Each of a small robot's four wheels needs a coupling to its gearmotor. Distances are from the gearbox's face, outward.

- Shaft: 6 mm, ending at 22. A flat, 5.5 over, covers the last 13.
- The gearbox boss, 12 in diameter, ends at 6.
- Mounting screw heads reach 8.2 out; none comes nearer the axis than 10.6. Their washers come nearer, but end at 5.8.
- The wheel has a hexagon socket, 12.4 across flats and 6 deep. The socket's floor must seat at 37.
- An M4 x 12 screw with a 0.8 washer holds the wheel on through a 4 mm web.
- Load: 17 N down at 41.5, 14 N sideways at a 63 mm radius, and 1.2 N m at stall.
- The wheel comes off often, the coupling seldom. Four are needed for the one robot.

A screw pressing on a shaft flat would creep loose in plastic, so the hub is aluminium 6061-T6, turned from bar. It starts 7 mm from the gearbox's face, 1 mm clear of the boss, and is 30 long, so its end is the wheel's seat at 37. At 18 mm diameter it passes the screw heads with 1.6 mm to spare.

The 6 mm bore is reamed 16 deep and holds 15 mm of shaft. An M4 set screw, 6 from the inner end, lands on the flat. The wall there is 6 mm, so a 6 mm screw ends half a millimetre below the surface.

The outer 7 mm is milled to a 12 mm hexagon. It is 1 mm longer than the socket is deep, so the wheel seats on the hub's end and never on the shoulder. The end is tapped M4, and the wheel's screw enters it by 12 - 0.8 - 4 = 7.2 mm.

The model, in CadQuery:

```python
"""Hub. z is the axle and points outward; z = 0 is the hub's inner end, 7 mm from the gearbox's face."""

import math
import cadquery as cq

HUB_D = 18
HUB_L, HEX, HEX_L, HEX_BLANK = 30, 12, 7, 13.6  # 12 mm wheel hexagon
HUB_BORE_L, HUB_PILOT, HUB_PILOT_L = 16, 5.8, 17  # reamed for the 6 mm shaft
SET_SCREW_AT, HUB_THREAD, HUB_CHAMFER = 6, 4, 0.5
SHAFT_D = 6

cone = (HUB_PILOT - HUB_THREAD) / 2 / math.tan(math.radians(59))
c, shoulder = HUB_CHAMFER, HUB_L - HEX_L
hub = (
    cq.Workplane("XZ")
    .polyline([
        (SHAFT_D / 2 + c, 0), (HUB_D / 2 - c, 0), (HUB_D / 2, c), (HUB_D / 2, shoulder - c), (HUB_D / 2 - c, shoulder), (HEX_BLANK / 2, shoulder),
        (HEX_BLANK / 2, HUB_L - 2 * c), (HEX_BLANK / 2 - 2 * c, HUB_L), (HUB_THREAD / 2, HUB_L), (HUB_THREAD / 2, HUB_PILOT_L + cone),
        (HUB_PILOT / 2, HUB_PILOT_L), (HUB_PILOT / 2, HUB_BORE_L), (SHAFT_D / 2, HUB_BORE_L), (SHAFT_D / 2, c),
    ])
    .close()
    .revolve(360, (0, 0, 0), (0, 1, 0))
)
hex_cut = (
    cq.Workplane("XY", origin=(0, 0, shoulder))
    .circle(HUB_D / 2)
    .polygon(6, HEX / math.cos(math.radians(30)))
    .extrude(HEX_L)
)
set_screw = cq.Workplane("XZ", origin=(0, 0, SET_SCREW_AT)).circle(HUB_THREAD / 2).extrude(-HUB_D)

result = hub.cut(hex_cut).cut(set_screw)
```
